Yearly need: 200 left-handed propellers for ducted underwater thrusters. Right-handed ones beside them cancel their torque.
- Duty: 0.5 N m at 3,500 rpm, 0.8 N m peak, about 50 N of thrust, in both directions.
- Datum: the axis of a drive pin, 2 mm thick and 14 long, across the shaft.
- The shaft is 5.97 mm thick up to 18 mm ahead of the pin, then M5.
- A nut with a 20 mm face clamps the propeller from the front, 20 mm ahead of the pin.
- A fixed fairing, 22 mm across, ends 3 mm behind the pin.
- The duct's bore is 82 mm at its narrowest.
- Sand and fresh or sea water. Shaft and pin are 316, and no anode reaches them.
- It must come off on site.

Shaft and pin are 316 without an anode, so the propeller is 316 too and makes no galvanic cell with them. Twisted blades at 200 a year suit investment casting; the bore is machined to 6 mm afterwards and the surface polished.

Three blades reach 80 mm across, which leaves at least 1 mm to the duct. They are wide at the tip, as suits a duct, and have 72 mm pitch. Measured along the shaft they thin from about 4.5 mm at the hub to 2.3 at the tip. A third of the thrust on each blade gives under 20 MPa at its root, which has a 0.8 mm fillet.

The hub is 20 mm across, like the nut, and 22 long. A slot 2.4 mm wide in its rear face drops over the pin. The nut presses the slot's floor against the pin, so one pin sets the position and carries the torque. With the nut off, the propeller pulls straight off.

The part in build123d (millimetres):

```python
"""Left propeller. z runs forward along the shaft, toward the nut; the drive pin's axis lies along x at z = 36."""

import math
from functools import cache
from build123d import *

UP = (Align.CENTER, Align.CENTER, Align.MIN)
SHAFT_D = 6
PROP_D, PROP_PITCH, BLADES, PROP_HUB_D, PROP_REAR, PROP_FRONT = 80, 72, 3, 20, 34, 56
BLADE_SPREAD, BLADE_ROOT_T, BLADE_TIP_T, BLADE_ROOT_R = 42, 4.6, 2.2, 0.8  # degrees to each side; thicknesses along the shaft
PIN_D = 2
PIN_Z = 36
PIN_SLOT = 2.4
MOUTH = 62


def along(angle, length):
    return length * math.cos(math.radians(angle)), length * math.sin(math.radians(angle))


def blade_plane(angle, hand):
    """The radial plane at that angle, with its origin on the blade's helix."""
    return Plane((0, 0, (PROP_REAR + PROP_FRONT) / 2 + hand * PROP_PITCH * angle / 360), x_dir=(*along(angle, 1), 0), z_dir=(*along(angle - 90, 1), 0))


@cache
def blade(hand):
    root, tip = PROP_HUB_D / 2 - 2, PROP_D / 2 + 2
    with BuildPart() as one:
        for step in range(-4, 5):
            full = 1 - 0.45 * (step / 4) ** 2  # thinner toward both edges
            with BuildSketch(blade_plane(step * BLADE_SPREAD / 4, hand)):
                Polygon((root, -BLADE_ROOT_T * full / 2), (tip, -BLADE_TIP_T * full / 2), (tip, BLADE_TIP_T * full / 2), (root, BLADE_ROOT_T * full / 2), align=None)
        loft()
        with BuildSketch() as plan:  # a Kaplan blade, wide at the tip
            Polygon((0, 0), along(4 - BLADE_SPREAD, PROP_D), along(BLADE_SPREAD - 4, PROP_D), align=None)
            Circle(PROP_D / 2, mode=Mode.INTERSECT)
            fillet(plan.vertices().group_by(Axis.X)[-1], 13)
        extrude(amount=MOUTH, mode=Mode.INTERSECT)
    return one.part


hand = -1
bored = True

with BuildPart() as prop:
    with Locations((0, 0, PROP_REAR)):
        Cylinder(PROP_HUB_D / 2, PROP_FRONT - PROP_REAR, align=UP)
    with PolarLocations(0, BLADES, 90):
        add(blade(hand))
    fillet(prop.edges(Select.NEW), BLADE_ROOT_R)
    with Locations((0, 0, PROP_REAR)):
        Box(PROP_HUB_D - 4, PIN_SLOT, PIN_Z + PIN_D / 2 - PROP_REAR, align=UP, mode=Mode.SUBTRACT)
    fillet([e for e in prop.edges(Select.LAST) if e.center().Z > PROP_REAR + 1], BLADE_ROOT_R)
    if bored:
        Hole(SHAFT_D / 2)

result = prop.part
```
